Elbow of a 12 kg robot arm, 200 a year. Origin on the elbow axis; x forward, y left, z up; mm.

- Elbow reducer: seat y −42, spigot 128, eight M6 on 142. A 123 gear behind it reaches y 0.
- Fixed cable tube on the axis, 28 diameter, with a 31.6 collar.
- Elbow motor: seat y 20, axis x −90, pilot 70, four M5 on 90.
- Roll shaft along x at z 200: rear bearing 100 x 10 from x 40; front cap seat x 160, pilot 120, six M5 on 134.
- Roll motor: shaft at x 66, passing 38 left of the roll axis, leaning 28° left of straight down. Seat 95 out, pilot 50, four M4 on 70; 47 mm bearings behind.
- Hose holders: M6 at (58, 20) and (58, −24) on z 276; at x −12, z −72 and x 20, z −70 on y 20.
- Motor covers: two M4 beside each motor.

Peak torque 460 N m. Runs 40 K warm. Gear rooms hold grease.

Two crossing axes, a slanted motor and closed gear rooms call for a casting. The arm has to lift it, so it is A356, sand cast round one core that forms the roll barrel. The faces carry about 3 mm of stock for milling.

The elbow's two seats are 62 mm apart. The 128 mm bore runs on past the gear to y 7, leaving a 13 mm wall that holds the cable tube. At peak torque each of the eight M6 sees 460 / 0.071 / 8 = 0.8 kN across the joint, which clamping friction carries.

Aluminium outgrows the steel bearing by 100 × 11×10⁻⁶ × 40 = 0.044 mm when warm. The rear seat is therefore bored to 99.95, and a ring of full size stays tight by 0.006 mm. A ring may be 0.015 mm smaller, though, and then has 0.009 mm of play when warm, so it must go in with retaining compound.

The slanted bore takes the pinion's bearings in the housing itself, so the gear's thrust doesn't reach the motor. Their seat is bored to 46.98, 0.020 mm under size, but outgrows the rings by 47 × 11×10⁻⁶ × 40 = 0.021 mm. Even rings of full size are then just loose when warm, so they too must go in with retaining compound. A pocket lightens the web between the axes. Plugged M6 ports let grease be changed, and an M8 thread is there for an eyebolt. On the bare casting the eyebolt can't seat: its collar needs 10 mm round the thread's axis, and the fillet at the case's wall begins at 6. Its 36 mm ring also strikes the case's edge, 10 mm from the axis. The boss therefore has a 38 mm spotface at y 11, cut into the case's side. It takes 3 mm off the cast face, as on the other milled faces, and clears the ring by 1 mm all round.

The part in build123d (millimetres):

```python
"""Elbow housing."""

import math
from functools import cache
from build123d import *

ELBOW_OFFSET = 200  # J3 to the forearm's axis
STOCK, BLEND = 3, 4  # on the castings' faces that are machined; radius of their inside corners
J1_SEAT, J1_FACE = 270, 306  # heights of the reducer's flange and of its output
J1_FLANGE, J1_SPIGOT, J1_CASE_PCD, J1_OUT_PCD = 222, 182, 202, 160
MODULE = 1.5  # of the J1 and J3 spur stages
TURRET_WALL = (14, 24)  # depths of the upright wall's faces
J2_FLANGE, J2_SPIGOT, J2_CASE_PCD, J2_OUTPUT, J2_OUT_PCD = 190, 160, 175, 150, 116
J2_FACE = 64
J3_FLANGE, J3_SPIGOT, J3_CASE_PCD, J3_OUTPUT, J3_OUT_PCD = 155, 128, 142, 116, 88
J3_FACE, J3_SEAT, J3_MOTOR_Y = 72, 42, 20  # depths of the output face and of the flange; the motor's flange
J3_TEETH = (40, 80)
J3_TUBE = (28, 24, 107)  # carries the harness along the axis: outside, bore, length
J4_REAR = 22
J4_STEP = 95
J4_FRONT = 160
J4_BARREL, J4_BULGE = (136, 170), 10  # rear and front barrel; the front one lies that much higher
J4_BORE = 120
J4_BEARINGS = (40, 136)
J4_PINION_X, J4_OFFSET, J4_SLANT, J4_MOTOR_AT = 66, 38, 28, 95  # the hypoid pinion: place, offset, slant; its motor's flange
J4_BOX = [(24, -40, 3), (127, -40, 3), (124, 48, 8), (90, 80, 8), (36, 80, 8), (27, 71, 4)]  # section of the gear box: along the forearm, across it
J4_CAP_PCD = 134
J4_PAIR = 11
ELBOW_BOSS, ELBOW_EYE = (-92, 66), (-92, 73)
HOLDER_PITCH = 44
HOLDER_POST = (58, 276, 22)  # on the J4 barrel: along the forearm, foot, height
HOLDER_PLATE_SCREWS = [(-12, -72), (20, -70)]
J3_COVER_SCREWS = [(-24, -32), (-24, 28)]
J4_COVER_SCREWS = [(110, 8), (110, 38)]
MOTORS = {"2 kW": (100, 179, 10, 95, 115, 8, 19, 55, 6), "1.5 kW": (100, 160, 10, 95, 115, 8, 19, 55, 6), "0.75 kW": (80, 125, 8, 70, 90, 5, 19, 35, 6),
          "0.4 kW": (60, 112, 8, 50, 70, 4, 14, 30, 5), "0.2 kW": (60, 100, 8, 50, 70, 4, 11, 30, 4)}
REDUCERS = {"J1": (J1_FLANGE, 30, J1_SPIGOT, 32, (J1_CASE_PCD, 8), 180, J1_FACE - J1_SEAT, (J1_OUT_PCD, 10, 6)),
            "J2": (J2_FLANGE, 26, J2_SPIGOT, 26, (J2_CASE_PCD, 8), J2_OUTPUT, J2_FACE - TURRET_WALL[1], (J2_OUT_PCD, 10, 8)),
            "J3": (J3_FLANGE, 18, J3_SPIGOT, 22, (J3_CASE_PCD, 6), J3_OUTPUT, J3_FACE - J3_SEAT, (J3_OUT_PCD, 8, 8))}
PITCH = {3: 0.5, 4: 0.7, 5: 0.8, 6: 1, 8: 1.25, 10: 1.5, 12: 1.75, 16: 2, 20: 2.5}
DRAFT = 1.5
ALLOY_SEATS = {30: 29.98, 47: 46.98, 100: 99.95}  # bored under size, since aluminium outgrows the outer rings when it runs 40 K warm
FRONT, SIDE, PLAN = Plane.YZ, Plane.XZ, Plane.XY  # sketch planes: (Y, Z) along X; (X, Z) along the depth; (X, Y) along Z
SUB = Mode.SUBTRACT
DOWN = (Align.CENTER, Align.CENTER, Align.MAX)


def polar(radius, angle):
    return radius * math.cos(math.radians(angle)), radius * math.sin(math.radians(angle))


def circle_of(pcd, count, start=0, about=(0, 0)):
    return [(about[0] + x, about[1] + y) for x, y in (polar(pcd / 2, start + 360 * k / count) for k in range(count))]


def spots(plane, level, points=((0, 0),), back=False):
    """Places on a face that lies at that level of the plane, with Z out of the face: along the plane's normal, or back against it."""
    return [plane.location * Location((u, v, level), (180 * back, 0, 0)) for u, v in points]


def raised(places, height):
    return [place * Pos(0, 0, height) for place in places]


def outline(corners):
    """A face through corners (u, v) or (u, v, radius)."""
    points, ends = [Vector(c[0], c[1]) for c in corners], []
    for k, corner in enumerate(corners):
        p, radius = points[k], corner[2] if len(corner) > 2 else 0
        a, b = (points[k - 1] - p).normalized(), (points[(k + 1) % len(points)] - p).normalized()
        half = math.radians(a.get_angle(b)) / 2
        ends.append((p + a * (radius / math.tan(half)), p + (a + b).normalized() * (radius / math.sin(half) - radius), p + b * (radius / math.tan(half))) if radius else (p,))
    edges = []
    for here, following in zip(ends, ends[1:] + ends[:1]):
        if len(here) == 3:
            edges.append(Edge.make_three_point_arc(*here))
        if (following[0] - here[-1]).length > 1e-6:
            edges.append(Edge.make_line(here[-1], following[0]))
    face = Face(Wire(edges))
    return face if face.normal_at().Z > 0 else -face


def oblong(u0, u1, v0, v1, radius=0):
    return outline([(u0, v0, radius), (u1, v0, radius), (u1, v1, radius), (u0, v1, radius)])


def disc(diameter, at=(0, 0)):
    return Face(Wire.make_circle(diameter / 2, Plane((*at, 0))))


def prism(face, start, end, plane=PLAN, mode=Mode.ADD):
    """Extrudes a sketch between two levels of the plane."""
    return extrude(plane.offset(start) * face, end - start, dir=plane.z_dir, mode=mode)


def tapered(face, start, end, plane=PLAN, edge=0, draft=DRAFT):
    """A sketch drawn out from a parting with draft, its far edge rounded."""
    base = plane.offset(start) * face
    solid = Solid.extrude_taper(base if end > start else -base, plane.z_dir * (end - start), draft)
    far = solid.faces().sort_by(Axis(plane.origin, plane.z_dir))[-1 if end > start else 0]
    return solid.fillet(edge, far.edges()) if edge else solid


def drafted(face, low, parting, high, plane=PLAN, edge=0):
    return tapered(face, parting, low, plane, edge).fuse(tapered(face, parting, high, plane, edge))


def spun(profile, plane=PLAN, at=(0, 0)):
    """A solid of revolution about the plane's normal, from corners (diameter, level) or (diameter, level, radius)."""
    half = Plane.XZ * outline([(c[0] / 2, *c[1:]) for c in profile])
    return plane.location * Pos(*at, 0) * Solid.revolve(half, 360, Axis.Z)


def edges_near(builder, *points):
    return [min(builder.edges(), key=lambda edge: edge.distance_to(point)) for point in points]


def blend(builder, *points, radius=BLEND):
    """Fillets, one after the other, the edges that pass nearest to the points."""
    for point in points:
        fillet(edges_near(builder, point), radius)


def holes(places, diameter, depth, above=0):
    with Locations(*raised(places, above)):
        Cylinder(diameter / 2, depth + above, align=DOWN, mode=SUB)


def seat(places, diameter, depth, above=0, lead=0.5):
    """A fitting bore with a lead-in chamfer."""
    wide = diameter + 2 * lead
    tool = spun([(0, above), (wide, above), *([(wide, 0)] if above else []), (diameter, -lead), (diameter, -depth), (0, -depth)])
    add([place * tool for place in places], mode=SUB)


def tapped(places, size, engaged):
    """Blind threads, drilled four pitches deeper than the screw goes."""
    holes(places, size, engaged + 4 * PITCH[size])


def grease_ports(places, length):
    """Tapped M6 for a plug, or for a nipple while the grease is changed."""
    holes(places, 6, length, 2)


J3_MOTOR = (-MODULE * sum(J3_TEETH) / 2, 0)
J4_AXIS = (0, ELBOW_OFFSET)
J4_DRIVE = Plane((0, 0, ELBOW_OFFSET), x_dir=(1, 0, 0), z_dir=(0, *polar(1, J4_SLANT - 90)))  # Z along the J4 pinion, toward its motor


def across(corners):
    """A sketch on J4_DRIVE from corners (along the forearm, out from its axis)."""
    return outline([(x, -m, *r) for x, m, *r in corners])


def between(rear, front, parting=PLAN):
    """The room between two faces across X that have draft from the parting."""
    return drafted(oblong(rear, front, -400, 400), -150, 0, 150, parting)


@cache
def elbow_body():
    case = outline([(84, -84, 82), (84, 84, 82), (-38, 84, 70), (-138, 44, 14), (-138, -44, 14), (-38, -84, 70)])
    web = outline([(-52, 40, 8), (70, -10, 8), (130, 84, 30), (130, 200, 8), (28, 200, 8), (10, 110, 60)])
    with BuildPart() as body:
        add(drafted(case, -J3_MOTOR_Y - STOCK, 0, J3_SEAT + STOCK, SIDE, 4))
        add(drafted(web, -16, 0, 40, SIDE, 5))
        add(drafted(disc(52, ELBOW_BOSS), -14, 0, 40, SIDE, 8))  # rear boss
        add(spun([(0, 0), (J4_BARREL[0] - 5, 0), (J4_BARREL[0], J4_STEP + 4), (0, J4_STEP + 4)], FRONT, J4_AXIS) & between(J4_REAR - 3, 200, SIDE))
        add(spun([(0, 82), (J4_BARREL[1] - 28, 82), (J4_BARREL[1], J4_STEP + 1, 6), (J4_BARREL[1], 180), (0, 180)], FRONT, (0, ELBOW_OFFSET + J4_BULGE)) & between(J4_STEP - 5, J4_FRONT + 4.5, SIDE))
        box = Solid.extrude(J4_DRIVE.offset(-75) * across(J4_BOX), J4_DRIVE.z_dir * (75 + J4_MOTOR_AT + STOCK))
        add(box & Solid.extrude(FRONT * outline([(0, 40), (200, 40), (200, 274), (0, 282)]), (200, 0, 0)))
        add(drafted(oblong(32, 84, 244, HOLDER_POST[1] + STOCK, 4), -36, 0, 33, SIDE, 3))  # pad for the conduit holder
        blend(body, (54, 16, 65), (-91, 14, 63), (27, 66, 208), (92, -64, 221), (74, 16, 98))
    return body.part


def motor_holes(size):
    return circle_of(MOTORS[size][4], 4, 45)


def around(place, points, level=0):
    return [place * Pos(u, v, level) for u, v in points]


def case_holes(axis):
    return circle_of(REDUCERS[axis][4][0], 8, 22.5)


J3_MOTOR_SEAT, = spots(SIDE, -J3_MOTOR_Y, [J3_MOTOR])
J4_MOTOR_SEAT, = spots(J4_DRIVE, J4_MOTOR_AT, [(J4_PINION_X, -J4_OFFSET)], back=True)
J3_REDUCER_SEAT = spots(SIDE, J3_SEAT)[0]
FLIP = Rot(180, 0, 0)
POST_SCREWS = spots(PLAN, HOLDER_POST[1], [(HOLDER_POST[0], s * HOLDER_PITCH / 2 - 2) for s in (-1, 1)])
J4_CAP_SCREWS = circle_of(J4_CAP_PCD, 6, 0)
ELBOW_GREASE = spots(SIDE, -J3_MOTOR_Y, [(30, -40)], back=True), spots(SIDE, 67.5, [(78, ELBOW_OFFSET)]), spots(SIDE, 84.5, [(120, ELBOW_OFFSET + J4_BULGE)])


def on_j4_drive(points):
    return [(x, -m) for x, m in points]


def elbow_core():
    """The J4 barrel's bore with its two prints."""
    return spun([(0, -30), (95, -30), (95, 57), (J4_BORE - 2 * STOCK, 60), (J4_BORE - 2 * STOCK, 220), (0, 220)], FRONT, J4_AXIS) & between(-20, 205, SIDE)


@cache
def elbow_outside():
    with BuildPart() as outside:
        add(elbow_body())
        add(tapered(disc(J3_SPIGOT - 4), 50, 0.5, SIDE, 5, 2), mode=SUB)
        add(tapered(outline([(26, 92, 8), (78, 52, 8), (104, 96, 8), (104, 120, 8), (34, 120, 8)]), 42, 0.5, SIDE, 4, 2), mode=SUB)  # lightens the web
    return outside.part


@cache
def elbow_casting():
    return elbow_outside() - elbow_core()


axis = lambda x, back=False: spots(FRONT, x, [J4_AXIS], back)
with BuildPart() as housing:
    add(elbow_casting())
    prism(oblong(-150, 90, -95, 88), J3_SEAT, 50, SIDE, SUB)
    seat([J3_REDUCER_SEAT], J3_SPIGOT, J3_SEAT + 7)
    tapped(around(J3_REDUCER_SEAT, case_holes("J3")), 6, 12)
    prism(oblong(-150, 90, -95, 86), -30, -J3_MOTOR_Y, SIDE, SUB)
    seat([J3_MOTOR_SEAT * FLIP], MOTORS["0.75 kW"][3], 40)
    tapped(around(J3_MOTOR_SEAT * FLIP, motor_holes("0.75 kW")), 5, 8)
    tapped(spots(SIDE, -J3_MOTOR_Y, J3_COVER_SCREWS, back=True), 4, 7)
    tapped(spots(SIDE, -J3_MOTOR_Y, HOLDER_PLATE_SCREWS, back=True), 6, 10)
    holes(spots(SIDE, -J3_MOTOR_Y, back=True), J3_TUBE[0] + 4, 2)
    seat(spots(SIDE, 2 - J3_MOTOR_Y, back=True), J3_TUBE[0], 12)
    eye = spots(SIDE, STOCK - 14, [ELBOW_EYE], back=True)  # for an eyebolt, whose thread is 13 long
    holes(eye, 38, 0, 12)  # spotface for its collar; the 36 ring turns clear of the case
    tapped(eye, 8, 13)
    holes(axis(J4_FRONT), 200, 0, 10)
    seat(axis(J4_FRONT), J4_BORE, J4_FRONT - 56)
    seat(axis(56), ALLOY_SEATS[100], 56 - J4_BEARINGS[0])
    tapped(around(axis(J4_FRONT)[0], J4_CAP_SCREWS), 5, 9)
    prism(across([(10, -8), (140, -8), (140, 95), (10, 95)]), J4_MOTOR_AT, 105, J4_DRIVE, SUB)
    seat([J4_MOTOR_SEAT * FLIP], MOTORS["0.4 kW"][3], 3.3)
    seat([J4_MOTOR_SEAT * FLIP * Pos(0, 0, -3.3)], ALLOY_SEATS[47], J4_PAIR + 25 - 3.3)  # the pinion's bearings take its thrust off the motor
    for diameter, depth in ((36, 43), (20, J4_MOTOR_AT - 29)):
        holes([J4_MOTOR_SEAT * FLIP], diameter, depth)
    tapped(around(J4_MOTOR_SEAT * FLIP, motor_holes("0.4 kW")), 4, 8)
    tapped(spots(J4_DRIVE, J4_MOTOR_AT, on_j4_drive(J4_COVER_SCREWS)), 4, 8)
    prism(oblong(10, 87, -55, 29, 6.5), HOLDER_POST[1], 290, mode=SUB)
    tapped(POST_SCREWS, 6, 10)
    for ports, length in zip(ELBOW_GREASE, (14, 9, 27)):
        grease_ports(ports, length)

result = housing.part
```
